Inside the column of a sheet loader, a vertical ball screw ends in a bearing housing at the bottom. Your part carries that housing between the column's two upright webs, whose inner faces are 230 mm apart.

The housing is 106 mm wide and 30 mm high. Two M10 screws, 85 mm apart at its mid-height, come through it from the front and reach 10 mm past a thin shim. The screw's axis lies 49 mm in front of your part's face, midway between the webs.

In normal running the bearing only steadies the screw. If the lift overruns its limit switch, which cuts the drive, a buffer on the housing takes up to 5 kN downward at the screw's axis. There is free room above and behind. Below, the top of the motor that drives the loader along its track stands 34 mm under the M10 screws' axes, and the motor must be lifted 13 mm to come out. 20 a year; indoors.

Only the overrun loads this part. A plain bar across the recess, 40 mm high and 19.05 mm thick, takes it in two ways.

- Bending: half of 5 kN at 72.5 mm from the web is 181 N m, or 36 MPa.
- Twist: the load acts 58.5 mm from the bar's middle, so each end sees 146 N m and about 40 MPa of shear.

Mild steel carries both with ease, and it welds to the webs.

The bar is 230 mm long, to fit between the webs. Its height covers the 30 mm housing with 5 mm over at each edge. The housing is screwed to the bar, so it follows a small error in welding height. The motor below sets the limit: the bar's lower edge lies 20 mm under the screws' axes, which leaves 14 mm over the motor and 1 mm when it is lifted out, so the bar must not be welded more than 1 mm low. The two M10 threads go right through the plate, so the screws' 10 mm of engagement, one diameter, is never short of thread. The bar is laser-cut and tapped, with no bends or milled faces; the shim takes up the weld's error.

CAD program (CadQuery, mm):

```python
"""Lower bar."""

import cadquery as cq

T19 = 19.05

RECESS = 115
SUPPORT_HOLES = 85

height = 40

result = (
    cq.Workplane("XY")
    .rect(2 * RECESS, height)
    .extrude(T19)
    .cut(
        cq.Workplane("XY")
        .rarray(SUPPORT_HOLES, 1, 2, 1)
        .circle(10 / 2)
        .extrude(T19)
    )
)
```
